A robot joint's output wheel (module 2, 114 teeth, shift −0.4) meshes with a 12-tooth pinion at 126 mm centres, with 0.08 of play. A second toothed wheel beside it must take up that play.
- It turns freely on the output wheel's ground hub of 85, in an axial room of 5.7 before a circlip.
- Six springs lie in pockets in the output wheel's face, 40 long and 11 deep, centred at radius 90, at 30°, 90° and so on. Each spring is 25 long when fitted and pushes along its pocket with 199 N.
- A hole of 8.5 at radius 90, 0°, can limit the turn when out of mesh.
- A technician winds it against the springs by hand.
- One in three is fitted the other way up.
- It runs in oil. 300 a year.

The springs turn the wheel with 6 × 199 × 0.090 = 107 N m, which puts 940 N on its teeth. At 5.5 thick that is 171 N per mm of width, so the teeth are case hardened 16MnCr5. The thickness leaves 0.2 of end float. The blank is laser cut from plate, then hobbed with the output wheel's own tooth form.

The bore is 85.04, to turn freely, with a lead-in on both faces because the wheel is used either way up.

Six reamed holes take pressed 8 mm dowels that reach into the pockets. Each stands 9 beyond its pocket's middle, so that a 25 mm spring ends at its flank. A seventh dowel enters the stop hole. Five holes of 8.5 take a face spanner for winding.

The model, in CadQuery:

```python
"""Scissor wheel."""

import math
import cadquery as cq

LEAD = 0.5
PRESS = 0.04
SLIP = 0.04
PRESSURE_ANGLE = 20
BACKLASH = 0.04


def polar(r, angle, about=(0, 0)):
    return about[0] + r * math.cos(math.radians(angle)), about[1] + r * math.sin(math.radians(angle))


def circle_of(pcd, count, first=0, about=(0, 0)):
    return [polar(pcd / 2, first + 360 * k / count, about) for k in range(count)]


NECK_SEAL = (85, 100, 9)
OUTPUT_TEETH = (2, 114, -0.4)  # module, count, shift
SCISSOR_HUB = NECK_SEAL[0]
SCISSOR_T = 5.5
MAIN_SCISSOR = (OUTPUT_TEETH, SCISSOR_HUB + SLIP, 90, 6)  # the teeth of the wheel that it lies on; its bore; its springs' lever and number
SCISSOR_DOWEL = (8, 16)
SPANNER_HOLE = 8.5
SCISSOR_SPRING = (10, 2, 25)
SPRING_POCKET = (40, 11, 11)


def take_up(teeth):
    """The angle by which a scissor wheel leads its wheel in mesh."""
    module, count, _ = teeth
    return math.degrees(2 * BACKLASH / (module * count / 2))


def pocket_angles(springs):
    return [360 * (k + 0.5) / springs for k in range(springs)]


def dowel_spots(scissor):
    """For the springs' dowels, then the stop's."""
    wheel, _, r, springs = scissor
    lead, along = take_up(wheel), SCISSOR_SPRING[2] + (SCISSOR_DOWEL[0] - SPRING_POCKET[0]) / 2
    dowels = [polar(along, angle - lead + 90, polar(r, angle - lead)) for angle in pocket_angles(springs)]
    return dowels + [polar(r, -lead)]


def flank(module, count, shift, backlash):
    """An involute flank from root to tip: (radius, half the tooth's angle there)."""
    pressure, pitch_r = math.radians(PRESSURE_ANGLE), module * count / 2
    base, root, top = pitch_r * math.cos(pressure), pitch_r + module * (shift - 1.25), pitch_r + module * (shift + 1)
    involute = lambda angle: math.tan(angle) - angle
    half = (module * (math.pi / 2 + 2 * shift * math.tan(pressure)) - backlash) / (2 * pitch_r) + involute(pressure)
    radii = [root, root + 0.4 * (top - root), top]
    return [(r, math.degrees(half - involute(math.acos(base / r)))) for r in radii]


def toothed_outline(teeth, start):
    """The gear's outline at this level, with a tooth on x."""
    module, count, shift = teeth
    side = flank(module, count, shift, BACKLASH)
    outline = cq.Workplane("XY", origin=(0, 0, start))
    for k in range(count):
        at = 360 * k / count
        rise, fall = ([polar(r, at + way * angle) for r, angle in side] for way in (-1, 1))
        outline = outline.lineTo(*rise[0]) if k else outline.moveTo(*rise[0])
        outline = (
            outline.threePointArc(rise[1], rise[2])
            .threePointArc(polar(side[-1][0], at), fall[2])
            .threePointArc(fall[1], fall[0])
        )
    return outline.close()


def scissor_gear(scissor):
    """A toothed disc, whose bore has a lead-in on both faces."""
    wheel, bore, r, springs = scissor
    return (
        toothed_outline(wheel, -SCISSOR_T / 2)
        .extrude(SCISSOR_T)
        .faces(">Z").workplane(origin=(0, 0, 0))
        .hole(bore)
        .edges(cq.selectors.BoxSelector((-1, -1, -SCISSOR_T), (1, 1, SCISSOR_T)))
        .chamfer(LEAD)
        # the dowels' holes
        .faces(">Z").workplane(origin=(0, 0, 0))
        .pushPoints(dowel_spots(scissor))
        .hole(SCISSOR_DOWEL[0] - PRESS / 2)
        # for the face spanner that winds the springs
        .faces(">Z").workplane(origin=(0, 0, 0))
        .pushPoints(circle_of(2 * r, springs)[1:])
        .hole(SPANNER_HOLE)
    )


result = scissor_gear(MAIN_SCISSOR)
```
